Lower half of a quadcopter's folding arm; 200,000 a year. Datum: fold axis and joint plane with the upper half; x outward, z up, mm.

- Fold: 8 post; 10 hub at z -4.2. Lug ribs, radius 5 to 9.4, z -6.1 to -4.2, stop the arm 25° either side of x.
- Detent plunger on x, 3.8 x 4.2, ears 6 wide at x 11.6 to 13; its 3.4 spring pushes up to 13 N outward at x 22.
- Upper half's screw bosses: x 25.5 (3.8 across, face z -1) and x 65 (z 0). Tapping screws from below, 1.7 x 5 and 1.7 x 16, heads 3.2 across.
- Motor 8.5 across, x 40, stands at z -5; pinion to z -10.
- Gear 21.3 across, x 52, to z -8.5; its hub and the shaft's head reach z -10.4.
- Motor mount's wings: x 51, 1.4 thick, ±13.2, standing at z -5.
- Lamp lens: x 39.3, 5 wide, 13.5 across, z -17 to -27.5.
- Four 1.1 leads, stacked from z -2.3, y 5.3, either side.

Room: x to 67.5, y ±15, z above -30. Load: 15 N sideways at x 52, shared with the upper half.

The knock decides: 15 N x 52 mm = 780 N mm at the pivot. ABS is tough enough and cheap to mould, so this is one injection moulded tray with a 0.9 mm wall, drawn straight up and down.

The beam is 16 mm wide and 4 mm deep. It widens to a 29.2 mm drum for the gear, then narrows in a bowl to the lamp housing, which ends at z -27.5.

Under the root a sector of ±25°, radius 5.3 to 8.9, reaches down between the lug's ribs. It meets them over 1.6 x 3.6 mm.

Inside, two slotted ledges carry the mount's wings and a rib carries the motor. The spring's seat is braced by side walls and a rail, as it is loaded all the time. Clips on both sides grip the leads, so one moulding serves left and right arms.

The tip screw's boss stands out of the bowl and seats the whole head. The lamp's window leans 3°, so the mould's halves can shut there.

The model, in CadQuery:

```python
"""Arm bottom. x and y are the brief's; z is the height in the aircraft, so the joint plane, the brief's z 0, lies at z 44."""

import math
import cadquery as cq

WALL = 0.9
DRAFT, SHUT_OFF = 1.5, 3  # the lean of walls, and of openings where the halves of a mould shut on each other
TIGHT_ROOT = 0.3
PLAY = 0.2
SCREW_HOLE = 1.9
BOSS = 3.8
WELL = 3.8
POST_D = 8
THRUST_D = 10
STOP_HALF = 25
STOP_R = 8.9
STOP_REACH = (1.8, 2.3)
PLUNGER_WIDTH, PLUNGER_HIGH, PLUNGER_BACK, SPRING_SEAT, PLUNGER_TRAVEL = 3.8, 4.2, 13, 22, 1.5
GUIDE_X = (4.7, 11.1)
GUIDE_HALF = 4
SPRING_D = 3.4
LEAD_D = 1.1
LEAD_PINCH = 0.1
LEAD_LOW = 41.7
LEAD_Y, LEAD_GRIP_X, ROOT_WALL_END, FAIRLEAD = 5.3, 18, 100, (6.85, 1.9)  # the fairlead's radius from the pivot, and its diameter
ARM_LOW = 40
ARM_SEAM = 44
ARM_R = 8
DRUM_X = 52.5
DRUM_R = 14.6
DRUM_LOW = 34.5
BOWL = [(DRUM_LOW, DRUM_X, DRUM_R - 0.2), (29, 50, 11.9), (23.5, 46.3, 8.6), (18.5, 42.5, 5)]  # height, centre, radius
LAMP_X, LAMP_R, LAMP_LOW, LENS_WIDTH, LENS_TOP = 39.3, (7.7, 6.3), 16.5, 5, 27
ARM_SCREW_X, TIP_SCREW_X, TIP_SEAT, TIP_BOSS = 25.5, 65, 32, 3.5
MOUNT_LOW = 39
WING_X, WING_REACH, WING_HALF = 51, 13.2, 0.7


def tan(degrees):
    return math.tan(math.radians(degrees))


def polar(radius, degrees):
    return radius * math.cos(math.radians(degrees)), radius * math.sin(math.radians(degrees))


def rectangle(x0, x1, y0, y1):
    return lambda i: cq.Wire.makePolygon([(x0 + i, y0 + i), (x1 - i, y0 + i), (x1 - i, y1 - i), (x0 + i, y1 - i)], close=True)


def circle(x, radius):
    return lambda inset: cq.Wire.makeCircle(radius - inset, cq.Vector(x, 0, 0), cq.Vector(0, 0, 1))


def tongue(radius, end):
    """Round about the origin, and running to a square end at x = end."""
    def wire(inset):
        r = radius - inset
        return cq.Workplane().moveTo(0, -r).threePointArc((-r, 0), (0, r)).lineTo(end, r).lineTo(end, -r).close().val()
    return wire


def loft(levels, ruled=True):
    """A loft through (height, wire) levels."""
    wires = [wire.moved(cq.Location(cq.Vector(0, 0, z))) for z, wire in levels]
    return cq.Workplane(obj=cq.Solid.makeLoft(wires, ruled))


def tiers(outline, levels):
    """A ruled loft of the outline through levels of (height, inset)."""
    return loft([(z, outline(inset)) for z, inset in levels])


def drafted(outline, z0, z1, draft=1):
    """An extrusion from z0 that narrows toward z1."""
    return tiers(outline, [(z0, 0), (z1, abs(z1 - z0) * tan(draft))])


def window(outline, mouth, foot):
    """An opening where the halves of the mould shut on each other. It widens from the outline at its foot toward its mouth."""
    return tiers(outline, [(mouth, -abs(mouth - foot) * tan(SHUT_OFF)), (foot, 0)])


def pillar(d, z0, z1, draft=0.6, at=(0, 0)):
    """A round boss or hole, d across at z0, that narrows toward z1."""
    height = abs(z1 - z0)
    r0, r1 = d / 2, d / 2 - height * tan(draft)
    foot, way = cq.Vector(*at, z0), cq.Vector(0, 0, z1 - z0)
    solid = cq.Solid.makeCone(r0, r1, height, foot, way) if draft else cq.Solid.makeCylinder(r0, height, foot, way)
    return cq.Workplane(obj=solid)


def arm_bottom_skin(inset=0):
    start = ARM_SEAM + bool(inset)  # the room inside runs past the rim
    knee, end = ARM_LOW + 0.8 + inset * tan(22.5), ARM_LOW + inset
    lean = lambda z: 1.01 * inset + (ARM_SEAM - z) * tan(DRAFT)
    beam = tiers(tongue(ARM_R, 44), [(start, lean(start)), (knee, lean(knee)), (end, lean(knee) + knee - end)])
    drum = tiers(circle(DRUM_X, DRUM_R), [(start, inset - 0.03 * bool(inset)), (DRUM_LOW, inset + DRUM_R - BOWL[0][2])])
    rings = [(z + (0.7 * inset if k else 0), circle(x, r)(0.9 * inset if k else inset)) for k, (z, x, r) in enumerate(BOWL)]
    bowl = loft(rings, ruled=False)
    taper = LAMP_R[0] - LAMP_R[1]
    lamp = tiers(circle(LAMP_X, LAMP_R[0]), [(ARM_LOW + 1.5, inset), (LAMP_LOW + 1 + 0.4 * inset, taper + inset), (LAMP_LOW + inset, taper + 1 + 0.4 * inset)])
    return beam.union(drum).union(bowl).union(lamp)


def wire_gap(far):
    """The root's wall is open toward the body, for the wires."""
    points = [(0, 0), polar(12, ROOT_WALL_END), (-12, 8), (-12, -8), polar(12, -ROOT_WALL_END)]

    def wedge(inset):  # only its two sides at the origin meet the wall
        back = inset / math.sin(math.radians(ROOT_WALL_END))
        return cq.Wire.makePolygon([(x - back, y) for x, y in points], close=True)
    return drafted(wedge, ARM_SEAM + 1, far, SHUT_OFF)


def fairlead(root, side):
    """The root's wall ends in a round bead, which the leads brush when the arm is folded."""
    return pillar(FAIRLEAD[1], root, ARM_SEAM, 0.5, polar(FAIRLEAD[0], side * ROOT_WALL_END))


def guard_slot():
    return drafted(rectangle(DRUM_X + 6, DRUM_X + DRUM_R + 2, -9.5, 9.5), ARM_SEAM + 1, ARM_SEAM - 2, SHUT_OFF)


def spring_seat():
    """Posts for the plunger's ears, and the spring's seat, braced by two walls and a rail."""
    foot, half = ARM_LOW + 0.5, SPRING_D / 2 + 1.4
    ears = drafted(rectangle(GUIDE_X[1] - 1.4, GUIDE_X[1], -GUIDE_HALF, GUIDE_HALF), foot, ARM_SEAM + 2, 0.5)
    seat = drafted(rectangle(SPRING_SEAT - 0.03, SPRING_SEAT + 1.4, -half, half), foot, ARM_SEAM + 2, 0.5)
    rail = drafted(rectangle(GUIDE_X[1] - 1, SPRING_SEAT + 1, -0.6, 0.6), foot, ARM_SEAM - (PLUNGER_HIGH + PLAY) / 2)
    posts = ears.union(seat).union(rail)
    for y in (half - 1.1, -half):
        posts = posts.union(drafted(rectangle(PLUNGER_BACK + PLUNGER_TRAVEL + 0.5, SPRING_SEAT + 1, y, y + 1.1), foot, ARM_SEAM + 2, 0.5))
    return posts


def lead_clip(foot, low):
    """Two posts on a wall, whose slot, along x, pinches four leads that lie on its floor at low."""
    top, half = low + 4 * LEAD_D + 0.3, (LEAD_D - LEAD_PINCH) / 2
    wall = drafted(rectangle(-0.6, 0.6, -(LEAD_Y - SPRING_D / 2 - 1), ARM_R - LEAD_Y - 0.6), foot, ARM_SEAM, 0.5)
    posts = drafted(rectangle(-0.7, 0.7, -half - 1.1, half + 1.1), foot, top, 0.5)
    slot = tiers(rectangle(-2, 2, -half, half), [(top, -0.3), (top - 0.3, 0), (low, 0.04)])
    return wall.union(posts).cut(slot)


def pod_ribs():
    """Ledges under the motor mount and the motor's can, and the wall of the tip screw's well."""
    ledge = drafted(rectangle(WING_X - 1.9, WING_X + 1.9, 11.5, 15), LENS_TOP, MOUNT_LOW + 2, 0.6)
    notch = drafted(rectangle(WING_X - WING_HALF - 0.12, WING_X + WING_HALF + 0.12, 11, WING_REACH + 0.15), MOUNT_LOW + 3, MOUNT_LOW)
    ledge = ledge.cut(notch)
    return (
        ledge.union(ledge.mirror("XZ"))
        .union(drafted(rectangle(LAMP_X - LAMP_R[0], LAMP_X - 2, -0.8, 0.8), LAMP_LOW, MOUNT_LOW, 0.6))
        .union(pillar(WELL + 2, LENS_TOP, TIP_SEAT + 1.2, at=(TIP_SCREW_X, 0)))
        .intersect(arm_bottom_skin(0.3))
    )


bottom = arm_bottom_skin().cut(arm_bottom_skin(WALL)).cut(wire_gap(ARM_LOW + WALL + 0.3))
for side in (1, -1):
    bottom = bottom.union(fairlead(ARM_LOW + WALL - 0.05, side))
bottom = bottom.cut(guard_slot()).union(pod_ribs())

# the tip screw's boss stands out of the bowl, and seats the whole head
bottom = bottom.union(tiers(circle(TIP_SCREW_X, TIP_BOSS / 2), [(TIP_SEAT, 0), (DRUM_LOW, -0.04), (ARM_SEAM, 0.04)]))
bottom = bottom.union(spring_seat())

# half of the plunger's channel
channel_half = (PLUNGER_WIDTH + PLAY) / 2 + 0.05
bottom = (
    bottom
    .union(drafted(rectangle(*GUIDE_X, -GUIDE_HALF, GUIDE_HALF), ARM_LOW + 0.5, ARM_SEAM))
    .cut(drafted(rectangle(0, GUIDE_X[1] + 1, -channel_half, channel_half), ARM_SEAM + 3, ARM_SEAM - (PLUNGER_HIGH + PLAY) / 2, 0.6))
)

stop_inner = THRUST_D / 2 + TIGHT_ROOT
stop = (
    cq.Workplane("XY", origin=(0, 0, ARM_LOW - STOP_REACH[0]))
    .moveTo(*polar(stop_inner, -STOP_HALF))
    .threePointArc((stop_inner, 0), polar(stop_inner, STOP_HALF))
    .lineTo(*polar(STOP_R, STOP_HALF))
    .threePointArc((STOP_R, 0), polar(STOP_R, -STOP_HALF))
    .close()
    .extrude(STOP_REACH[0] + 0.5)
)
bottom = bottom.union(stop)

# a clip on each side, which grips the four leads before they reach the hinge
grip = lead_clip(ARM_LOW + 0.5, LEAD_LOW).translate((LEAD_GRIP_X, LEAD_Y, 0))
bottom = bottom.union(grip).union(grip.mirror("XZ"))

# the post's hole, with a chamfer at its mouth
bottom = (
    bottom
    .cut(pillar(POST_D + 0.3, ARM_LOW - 1, ARM_SEAM, 0))
    .cut(pillar(POST_D + 0.3 + 2 * 0.3, ARM_LOW, ARM_LOW + 0.35, 45))
)

# the arm screw and the tip screw
arm_screw, tip_screw = (ARM_SCREW_X, 0), (TIP_SCREW_X, 0)
bottom = (
    bottom
    .union(pillar(WELL + 2.1, ARM_LOW + 0.5, ARM_SEAM, at=arm_screw))
    .cut(pillar(BOSS + 0.15, ARM_SEAM, ARM_LOW + 3, 3, arm_screw))
    .cut(pillar(WELL, ARM_LOW, ARM_LOW + 2, at=arm_screw))
    .cut(pillar(SCREW_HOLE, ARM_LOW, ARM_SEAM, 0, arm_screw))
    .cut(pillar(SCREW_HOLE + 0.2, ARM_SEAM, TIP_SEAT, 0.5, tip_screw))
)

# the lamp's window, the tip screw's well, and an air slit on each side
lens_half = LENS_WIDTH / 2 + 0.05
slit = window(rectangle(45.8, 50.7, 6.7, 10.7), LAMP_LOW, 25.8)
bottom = (
    bottom
    .cut(window(rectangle(LAMP_X - lens_half, LAMP_X + lens_half, -9, 9), LAMP_LOW - 1, LENS_TOP))
    .cut(drafted(tongue(WELL / 2, 5), LAMP_LOW, TIP_SEAT, 0.5).translate((TIP_SCREW_X, 0, 0)))
    .cut(slit)
    .cut(slit.mirror("XZ"))
)

result = bottom
```
